The plunger carries a button's 1.4 mm stroke into a switch and trips a garter spring after 0.9 mm; 200,000 a year, a million strokes each. From the mounting face, forward positive: it stops forward in an 8.7 mm bore at 1.05 mm, runs in a 2.7 mm guide below -6.85 mm, must stay above a lamp at -9.5 mm, and is pushed forward by an 8.5 mm spring with 4.3 to 5.4 N. The garter spring (1.0 mm coil, 2.5 mm free bore, up to 0.58 N) waits at -2.95 mm in a carrier whose front is at -1.9 mm, and both jump 0.5 mm forward; a boot's bead is clamped from 3.2 to 3.9 mm on a 2.8 mm stem, the button sits at 5.25 mm, its 2.1 mm hole countersunk to 2.6 mm below 5.9 mm, and a light pipe, tapering rearward from 1.22 mm, runs inside.

Everything here slides, so the material is acetal, greased. The mould uses side cores for the cam and a long pin for the light bore.

The cam is two cones that meet at a 3.6 mm ridge, 0.9 mm ahead of the waiting garter spring. The rear cone, at 25°, resists the press with 2π x 0.58 x tan 25° = 1.7 N. The front one is gentler, 22°, so that the return spring drives it back easily, and runs on to a 2.5 mm neck, the garter spring's free bore. Two narrow flats keep the mould's seam off the cones.

The 8.56 mm flange and the 2.6 mm nose are the two guides, about 8 mm apart, so a press off centre tilts the plunger little. Flats on the flange let air past. The nose is tapered to enter the garter spring, and ends 0.3 mm above the lamp at full stroke.

The top is staked into the button's countersink.

CAD program (CadQuery, mm):

```python
"""Plunger."""

from math import radians, tan
import cadquery as cq

PIN_DRAFT = tan(radians(0.5))
PLAY = 0.2
CLEAR = 0.3  # along the axis, at the end of the stroke
TRAVEL = 1.4
SNAP_AT = 0.9  # travel at which the ridge passes the garter spring
GAP = 0.5  # each of the two breaks
REAR = -8.7
STRIP = 0.4
BOSS_END = -11.4
FLOOR = REAR + 1.0
WELL_FLOOR = BOSS_END + 0.7
BUSH_TOP = FLOOR + 0.85
LED_H = 1.2
CONTACT_T = 0.2
RING_T = 0.3
STAKE_H = 0.25
RING_Z = BUSH_TOP + PLAY + STAKE_H
RING_TOP = RING_Z + RING_T
OPEN_TOP = RING_TOP + 2 * CONTACT_T + GAP + STRIP
COVER_T = 0.45
GARTER_D, GARTER_PLAY = 1.0, 0.1
POCKET_FLOOR = OPEN_TOP + 1.35
POCKET_TOP = POCKET_FLOOR + GARTER_D + GARTER_PLAY
COVER_TOP = POCKET_TOP + COVER_T
GARTER_Z = POCKET_FLOOR + GARTER_D / 2
NOSE_R, TIP_R, RIDGE_R, NECK_R, COLLAR_R, STEM_R, RIVET_R, LIGHT_R = 1.3, 0.8, 1.8, 1.25, 1.8, 1.4, 1.05, 0.65
REAR_CONE, FRONT_CONE = radians(25), radians(22)
FLANGE_R, FLANGE_FLATS, FLANGE_T, STEM_TOP, RIVET_TOP, RIVET_HEAD = 4.28, 7.4, 0.75, 5.25, 5.8, 0.25
RIDGE = GARTER_Z + SNAP_AT
NOSE = WELL_FLOOR + LED_H + CLEAR + TRAVEL
FLANGE = COVER_TOP + GAP + CLEAR + TRAVEL
BORE_R = 4.35
BEAD_GAP = 0.7
LEDGE = FLANGE + FLANGE_T
SKIRT_END = 3.9
COLLAR_TOP = SKIRT_END - BEAD_GAP


def turned(*points):
    """Revolves an (r, z) outline about the axis."""
    return cq.Workplane("XZ").polyline(points).close().revolve(360, (0, 0, 0), (0, 1, 0))


def corner(r, z):
    """Selects the vertex at this point of a sketch."""
    return cq.selectors.NearestToPointSelector((r, z, 0))


def rivet_head():
    """Outline of the plunger's staked end, and of the countersink that it fills."""
    rim = RIVET_TOP - 0.15
    return [(RIVET_R, rim - RIVET_HEAD), (RIVET_R + RIVET_HEAD, rim), (RIVET_R + RIVET_HEAD, RIVET_TOP)]


staked = True

foot, neck = RIDGE - (RIDGE_R - NOSE_R) / tan(REAR_CONE), RIDGE + (RIDGE_R - NECK_R) / tan(FRONT_CONE)
end = rivet_head() if staked else [(RIVET_R, RIVET_TOP + 0.23)]
top = end[-1][1]
cam = (
    cq.Sketch()
    .polygon([(0, NOSE), (TIP_R, NOSE), (NOSE_R, NOSE + NOSE_R - TIP_R), (NOSE_R, foot), (RIDGE_R, RIDGE), (NECK_R, neck),
              (NECK_R, neck + 0.5), (RIDGE_R - 0.1, FLANGE - 0.3), (RIDGE_R - 0.1, FLANGE), (0, FLANGE), (0, NOSE)])
    .vertices(corner(NOSE_R, foot) + corner(NECK_R, neck) + corner(NECK_R, neck + 0.5))
    .fillet(0.4)
    .reset()
    .vertices(corner(RIDGE_R, RIDGE))
    .fillet(0.2)
    .reset()
)

# two narrow flats keep the mould's seam off cam and guide
flats = (
    cq.Workplane("YZ")
    .placeSketch(cam.moved(cq.Location(cq.Vector(-0.04, 0, 0))))
    .extrude(2 * RIDGE_R, both=True)
)
flats = flats.union(flats.mirror("XZ"))

# its flats let air past, and one keeps the gate's stub off the bore
flange = (
    cq.Workplane("XY", origin=(0, 0, FLANGE))
    .placeSketch(cq.Sketch().circle(FLANGE_R).rect(2 * BORE_R, FLANGE_FLATS, mode="i"))
    .extrude(FLANGE_T)
)

stem = turned((0, LEDGE), (COLLAR_R + 0.15, LEDGE), (COLLAR_R, LEDGE + 0.15), (COLLAR_R, COLLAR_TOP), (STEM_R, COLLAR_TOP),
              (STEM_R, STEM_TOP - 0.3), (STEM_R - 0.08, STEM_TOP), (RIVET_R, STEM_TOP), *end, (0, top))
light = turned((0, NOSE), (LIGHT_R - (RIVET_TOP - NOSE) * PIN_DRAFT, NOSE),
               (LIGHT_R + (top - RIVET_TOP) * PIN_DRAFT, top), (0, top))

plunger = (
    cq.Workplane("XZ")
    .placeSketch(cam)
    .revolve(360, (0, 0, 0), (0, 1, 0))
    .intersect(flats)
    .union(flange)
    .union(stem)
    .cut(light)
)

result = plunger
```
